The drone's legs come off by hand, and this part is what they plug into. Datum is the hip, 11 mm outside the body's vertical side wall. From it the leg runs down and outward, 21.7 degrees from vertical.

The leg ends in a 19.8 mm plug that reaches to 12 mm from the hip. Its 25 mm collar bears at 42 mm, and a 3.2 mm slot across its tip, 10.5 mm deep and in the plane in which the leg leans, must stop it from turning. An M28 x 2 ring nut behind the collar draws it home; the nut reaches up to 28 mm from the hip.

The body's upper and lower halves part level with the hip and close there on a shank 26 mm square. Their wall is 2.4 mm thick, with a 2.2 mm rib centred 25 mm inside it. There is room for 35 mm of width and 32 mm of depth. A 31 mm square foam seal outside the wall is squeezed to 1.25 mm.

Worst case, all 9 kg land on one skid, 120 mm out from the wall. 1,200 a year, the same part on both sides.

Nine kilograms on one skid bend the shank with 88 N × 0.12 m = 10.6 N m. I mould the part in PA6-GF30 as an elbow, with a cored barrel for the leg and a square shank for the body. The square form can't turn in its seat.

A solid 26 mm shank would sink and warp, so it is cored from both sides to an I beam with a 3 mm upright web. About 1,680 mm³ of section modulus remain, and the stress is 6 MPa there and about 9 MPa in the barrel's thread relief, which leaves plenty for a hard landing. Ridges 1.2 mm high stand either side of the body's rib and keep the shank from pulling out. A 31 mm flange presses on the seal.

The barrel's bore widens from 19.8 mm at the hip to 20.7 mm at its mouth, so the core draws and the plug enters easily. A key across its bottom fits the plug's slot. The M28 x 2 thread is cut after moulding, with a relief at its inner end.

The part in CadQuery (millimetres):

```python
"""Leg socket."""

import math
import cadquery as cq

DRAFT = 0.75
ARM_Z = 286
SHANK_D = 26
RELIEF = 3.5
HULL_Y = 68
FRAME_WALL = 2.4
SADDLE_RIB = 25
SEAL_D = 31
SEAL_GAP = 1.25
HIP_Y = 79
SKID_Y = 188
SKID_Z = 12
LEG_ANGLE = math.degrees(math.atan2(SKID_Y - HIP_Y, ARM_Z - SKID_Z))
HIP_D, HIP_L, HIP_END, LEG_THREAD, PLUG_D = 27, 25, 42, 28, 20  # along the leg from the hip
KEY_W = 3.175
KEY_END = 22
SHANK_AT = cq.Location((0, 0, 0), (1, 0, 0), 270 - LEG_ANGLE) * cq.Location((0, 0, HIP_Y - HULL_Y))  # in the leg socket: z into the frame


def turned(profile):
    """Revolves (radius, z) points about z."""
    return cq.Workplane("XZ").polyline(profile).close().revolve(360, (0, 0, 0), (0, 1, 0))


def half_block(z0, z1, width, height):
    """Half of a shank block from z0 to z1, drafted from its middle plane towards -x."""
    return cq.Workplane("ZY").moveTo((z0 + z1) / 2, 0).rect(z1 - z0, width).extrude(height / 2, taper=DRAFT)


def window(length, width, r):
    """A rounded outline for the shank's cored faces."""
    return cq.Sketch().rect(length, width).vertices().fillet(r)


SHANK_RIDGES = [(SADDLE_RIB - 3.8, SADDLE_RIB - 1.25), (SADDLE_RIB + 1.25, SADDLE_RIB + 3.8)]  # astride the saddle's rib


def make_leg_socket():
    """An elbow: the barrel runs along z, which points down the leg from the hip; the square shank is clamped in the frame."""
    plug_r = PLUG_D / 2 - 0.1
    room = (
        cq.Workplane("XZ")
        .moveTo(0, -plug_r)
        .lineTo(0, HIP_END)
        .lineTo(PLUG_D / 2 + 0.33, HIP_END)
        .lineTo(plug_r, 0)
        .threePointArc((plug_r * math.sqrt(0.5), -plug_r * math.sqrt(0.5)), (0, -plug_r))
        .close()
        .revolve(360, (0, 0, 0), (0, 1, 0))
    )
    # key for the plug's slot
    key = cq.Workplane("XY", origin=(0, 0, -11)).rect(KEY_W + 0.35, 26).extrude(KEY_END + 11, taper=DRAFT)
    room = room.cut(key)

    barrel = turned([
        (0, -HIP_D / 2 + 0.4), (HIP_D / 2, -HIP_D / 2 + 0.4), (HIP_D / 2, HIP_L), (LEG_THREAD / 2 - 1.3, HIP_L + 0.1), (LEG_THREAD / 2 - 1.3, HIP_L + RELIEF),
        (LEG_THREAD / 2, HIP_L + RELIEF + 1.3), (LEG_THREAD / 2, HIP_END - 1.3), (LEG_THREAD / 2 - 1.3, HIP_END), (0, HIP_END),
    ]).edges("<Z").fillet(12.5)

    shank = half_block(-2.5, SADDLE_RIB + 3.8, SHANK_D, SHANK_D)
    for z0, z1 in SHANK_RIDGES:
        shank = shank.union(half_block(z0, z1, SHANK_D + 2 * 1.2, SHANK_D))
    flange = half_block(-SEAL_GAP - FRAME_WALL, -SEAL_GAP, SEAL_D, SEAL_D)
    shank = shank.union(flange).mirror("YZ", union=True)
    shank = shank.union(turned([(0, -9), (5, -9), (SHANK_D / 2 - 0.5, -1.3), (0, -1.3)]))

    # the shank is cored to an I beam
    depth = SHANK_D / 2 + 0.5 - 1.5
    inset = depth * math.tan(math.radians(DRAFT))
    core = (
        cq.Workplane("ZY", origin=(SHANK_D / 2 + 0.5, 0, 13.5))
        .placeSketch(
            window(25.4, 20.4, 1),
            window(25.4 - 2 * inset, 20.4 - 2 * inset, 1).moved(cq.Location((0, 0, depth))),
        )
        .loft(ruled=True)
    )
    cores = [core.val(), core.mirror("YZ").val()]

    socket = barrel.union(cq.Workplane(obj=shank.val().moved(SHANK_AT))).cut(room)
    for side in cores:
        socket = socket.cut(cq.Workplane(obj=side.moved(SHANK_AT)))
    return socket


result = make_leg_socket()
```
